An underwater vehicle drops two 25 mm steel balls, one per stroke of a slider. This is the housing that stores the balls and guides the slider. Sizes are from the magazine's axis, x toward the air cylinder, in mm.
- Slider: 57 long, 31.6 wide, 24.8 high, corners of 6 radius; from x -17 to 40 at rest. It moves 30 toward -x, and the housing must stop it both ways.
- A flat plate closes the underside, with a 30 drop hole at x -30. A deck lies on top, with a 27 loading hole on the magazine's axis. A rubber plug snaps under that hole's edge; it is 28.5 across its barb and reaches 3 below the deck.
- Plate and deck are each held by M4 screws at x -44 and 47, y ±21.
- Air cylinder: nose M12 x 1.25, 12 long, axis 12.5 above the bottom plate. It pushes 55 N and pulls 46 N.
- Room under the deck: 100 high, 70 wide.
- Runs flooded, no grease. One a year.

The slider runs wet and dry of grease, so the housing is its own bearing: black acetal, milled from one block in three set-ups, 109 x 52 x 53 mm.

The channel is open below for the cutter and for fitting the slider. It is 32 mm wide, 0.2 mm clear on each side, and 25.5 mm high. Its length is 87 mm, the slider's 57 plus the 30 mm stroke, so the end walls are the stops. The channel's 5.5 mm corners are tighter than the slider's 6 mm, so flat meets flat.

A 26 mm bore from the top holds the second ball above the first. Its 2.5 mm chamfer guides balls in from the deck's hole, and opens the mouth to 31 mm, which clears the plug's 28.5 mm barb.

The wall at the cylinder is 16 mm thick, to take the whole 12 mm nose in thread; the far wall is 6 mm. The side walls are 10 mm, with the M4 threads centred in line with them, 10 mm deep from top and bottom.

The model, in OpenSCAD:

```openscad
// Dropper body.

$fn = 96;

eps = 0.01;

SIDES = [-1, 1];  // the two signs of y
TAP_SIZE = 4;
PITCH = 0.7;
DRILL_POINT = 118;
LEAD_IN = 0.5;
PLATE_R = 4;
MARKER_D = 25;
STROKE = 30;
MAGAZINE_MOUTH = 2.5;
DROPPER_W = 52;
DROPPER_H = 53;
DROPPER_WALLS = [6, 16];
DROPPER_SCREW = [9, 21];
CHANNEL_W = 32;
CHANNEL_H = 25.5;
CHANNEL_R = 5.5;
MARKER_BORE = 26;
SHUTTLE_X = [-17, 40];
CHANNEL_X = [SHUTTLE_X[0] - STROKE, SHUTTLE_X[1]];
DROPPER_X = [CHANNEL_X[0] - DROPPER_WALLS[0], CHANNEL_X[1] + DROPPER_WALLS[1]];
DROPPER_SCREWS = [
    for (x = [DROPPER_X[0] + DROPPER_SCREW[0], DROPPER_X[1] - DROPPER_SCREW[0]], s = SIDES)
        [x, s * DROPPER_SCREW[1]]
];

// How deep the full core hole of a blind thread goes.
function drill_depth(depth) = depth + 3 * PITCH;

// A blind thread up from the origin; it ends in its core hole and the drill's point.
module tapped(size, depth) {
    core_r = (size - PITCH) / 2;
    floor_z = drill_depth(depth);
    rotate_extrude()
        polygon([
            [0, -eps],
            [size / 2, -eps],
            [size / 2, depth],
            [core_r, depth],
            [core_r, floor_z],
            [0, floor_z + core_r / tan(DRILL_POINT / 2)]
        ]);
}

DROPPER_TAP = 10;
DROPPER_NOSE_D = 12;

module block() {
    linear_extrude(DROPPER_H)
        offset(r = PLATE_R)
            offset(delta = -PLATE_R)
                translate([DROPPER_X[0], -DROPPER_W / 2])
                    square([DROPPER_X[1] - DROPPER_X[0], DROPPER_W]);
}

// Hull of one child in each corner of the channel.
module channel_hull() {
    hull()
        for (x = [CHANNEL_X[0] + CHANNEL_R, CHANNEL_X[1] - CHANNEL_R], s = SIDES)
            translate([x, s * (CHANNEL_W / 2 - CHANNEL_R), 0])
                children();
}

// The shuttle's channel, with a lead-in at its open bottom.
module channel() {
    channel_hull()
        translate([0, 0, -eps])
            cylinder(h = CHANNEL_H + eps, r = CHANNEL_R);
    channel_hull()
        translate([0, 0, -eps])
            cylinder(h = LEAD_IN + eps, r1 = CHANNEL_R + LEAD_IN + eps, r2 = CHANNEL_R);
}

// The marker's bore, with the magazine's mouth at the top.
module magazine_bore() {
    r = MARKER_BORE / 2;
    top = DROPPER_H + eps;
    rotate_extrude()
        polygon([
            [0, CHANNEL_H - 1],
            [r, CHANNEL_H - 1],
            [r, DROPPER_H - MAGAZINE_MOUTH],
            [r + MAGAZINE_MOUTH + eps, top],
            [0, top]
        ]);
}

// The magazine stands over the origin; the shuttle's channel is open below.
module dropper_body() {
    difference() {
        block();
        channel();
        magazine_bore();

        // nose thread, through the end wall into the channel
        translate([CHANNEL_X[1] - eps, 0, MARKER_D / 2])
            rotate([0, 90, 0])
                cylinder(h = DROPPER_WALLS[1] + 2 * eps, d = DROPPER_NOSE_D);

        // screw threads, from below and from above
        for (p = DROPPER_SCREWS) {
            translate([p[0], p[1], 0])
                tapped(TAP_SIZE, DROPPER_TAP);
            translate([p[0], p[1], DROPPER_H])
                mirror([0, 0, 1])
                    tapped(TAP_SIZE, DROPPER_TAP);
        }
    }
}

dropper_body();
```
